- Strengthens the corner where a hollow lifting fork meets the end of an upright heel plate, from the outside.
- Datum: the heel plate's front face and the fork's underside. The heel plate is 25 mm thick and 351 mm high, and its end is flush with the fork's outer wall. The fork is 140 mm high.
- Behind the heel plate, a rib and a doubling block end flush too, up to 20 mm further back.
- At the root the fork carries 7.9 kN m from the load's weight and 5.1 kN m from sideways spreading.
- Outward there is 15 mm before a fixed leg, with the forks fully shifted.
- The load's end face stands 15 mm ahead of the heel plate.
- The carriage's side plate, which doesn't shift with the forks, stands 55 mm behind the heel plate's front face.
- One on each side, 80 a year.

The fork's outer wall only butts against the heel plate, so the weld there carries a share of both moments. A plate laid over the corner gives the force a second way round it, in shear.

It laps 25 mm of the fork's wall and runs 48 mm back from the datum. Over most of the fork's height that covers the ends of heel plate and block, with 3 mm left for a bead; the rib's end is covered in part. Above the fork it narrows and follows the heel plate to its full 351 mm. From 158 mm up its front edge lies 4 mm behind the plate's front face, so the bead has room on the plate's end, and a load that comes too far back meets the heel plate first. Just above the fork the slanted edge still stands up to 5 mm ahead of the plate, but the load is a lying reel, and where it faces the cheeks it is over 200 mm up. An edge 14 mm ahead of the plate would leave only 1 mm to the load's end. A load that sits 2 mm too far back would then meet the two cheeks' 10 mm edges before the heel plate, and they would dent it.

The lower edge starts 4 mm up, so its weld stays above the underside. Most corners of the lower part are rounded.

At 10 mm thick it keeps 5 mm from the leg at full shift, and 15 mm plate would touch. It is laser-cut S355, like the parts it joins, and stays flat.

The part in FreeCAD (millimetres):

```python
"""Heel cheek."""

import math

import FreeCAD as App
import Part
from FreeCAD import Vector

WALL_T = 10
HEEL_TOP = 1604
FORK_Z = 1253
FORK_H = 140


def outline(corners):
    """A polygon face in XY; a third number rounds that corner."""
    points = [Vector(c[0], c[1], 0) for c in corners]
    rounded = []
    for i, c in enumerate(corners):
        p = points[i]
        if len(c) > 2 and c[2]:
            r = c[2]
            to_prev = (points[i - 1] - p).normalize()
            to_next = (points[(i + 1) % len(points)] - p).normalize()
            half = to_prev.getAngle(to_next) / 2
            setback = r / math.tan(half)
            middle = p + (to_prev + to_next).normalize() * (r / math.sin(half) - r)
            rounded.append((p + to_prev * setback, middle, p + to_next * setback))
        else:
            rounded.append((p,))
    edges = []
    for i, corner in enumerate(rounded):
        edges.append(Part.LineSegment(rounded[i - 1][-1], corner[0]).toShape())
        if len(corner) == 3:
            edges.append(Part.Arc(*corner).toShape())
    return Part.Face(Part.Wire(edges))


h = HEEL_TOP - FORK_Z
profile = outline([(-25, 4), (25, 4, 8), (48, 35, 20), (48, FORK_H, 40), (12, h), (4, h), (4, FORK_H + 10, 20),
                   (-25, FORK_H - 22, 22)])  # from 146 mm up it stays behind the heel plate's face, clear of the load
cheek = profile.extrude(Vector(0, 0, WALL_T))

result = cheek
Part.show(result)
```
